The turning iron of a two-pole hoist motor, 2500 rpm and 3.9 N m, has to carry flux across a 0.6 mm air gap and hold an aluminium cage that is die-cast through it. The stator round it has a 72 mm bore, 24 slots and a yoke 17.1 mm deep; 71 mm of its length is for this core. On the motor axis a shaft with a 25.04 mm seat is pressed in after casting. Against the core's rear face stands a ring of 18 brake poles, and the cage's bars run on into the gaps between them, which are 3.9 mm wide and end in a round centred at 32.7 mm radius. The motor starts under full load, and 30,000 are built a year.

Like any iron in an alternating field, the core is laminated: 142 sheets of 0.5 mm electrical steel make up its 71 mm. They are stamped and interlocked in the die.

Eighteen round holes of 3.7 mm, at 32.7 mm radius, form the cage's bars and meet the gaps between the brake poles at the rear face. They are closed, with 0.85 mm of iron outside them, so the molten aluminium stays in.

The holes twist by 15° over the length, one pitch of the stator's 24 slots. Each bar thus passes under a slot mouth gradually, and the torque pulses less as the motor starts under load.

Between bars and shaft, 18.4 mm of solid iron is left, enough for the flux of the stator's 17.1 mm yoke.

The 25 mm bore grips the shaft by 0.04 mm, without a key. The outside is ground to 70.8 mm only after casting and pressing, between the shaft's centres, so the 0.6 mm gap is even all round.

The part in build123d (millimetres):

```python
"""Rotor core."""

from math import cos, radians, sin, tan
from build123d import *

CAST_DRAFT = 1.5
STATOR_BORE = 72
STATOR_SLOTS = 24
SLOT_PITCH = 360 / STATOR_SLOTS
ROTOR_LENGTH = 71
AIR_GAP = 0.6
ROTOR_SEAT_D = 25
BARS = 18
BAR_D = 3.7
BAR_R = 32.7
SKEW = SLOT_PITCH


def polar(radius, angle):
    return radius * cos(radians(angle)), radius * sin(radians(angle))


def drafted(depth, angle=CAST_DRAFT):
    return depth * tan(radians(angle))


def rounds(d, start, end, at=((0, 0),), on=Plane.XY, draft=0, mode=Mode.ADD):
    """Round bosses from start to end along the plane's normal; with draft they narrow toward the end."""
    way, length = on.z_dir * (1 if end > start else -1), abs(end - start)
    feet = [Plane(on.from_local_coords((*spot, start)), on.x_dir, way) for spot in at]
    add([Solid.make_cone(d / 2, d / 2 - drafted(length, draft), length, foot) if draft else Solid.make_cylinder(d / 2, length, foot) for foot in feet], mode=mode)


def holes(d, start, end, at=((0, 0),), on=Plane.XY, draft=0):
    rounds(d, start, end, at, on, draft, Mode.SUBTRACT)


def rotor_bars(mode):
    for k in range(BARS):
        section = Face(Wire.make_circle(BAR_D / 2, Plane((*polar(BAR_R, 360 * k / BARS), 0))))
        add(Solid.extrude_linear_with_rotation(section, (0, 0, 0), (0, 0, ROTOR_LENGTH), SKEW), mode=mode)


outside_d = STATOR_BORE - 2 * AIR_GAP

with BuildSketch() as lamination:
    Circle(outside_d / 2)
with BuildPart() as core:
    extrude(lamination.sketch, ROTOR_LENGTH)
    holes(ROTOR_SEAT_D, 0, ROTOR_LENGTH)
    rotor_bars(Mode.SUBTRACT)

result = core.part
```
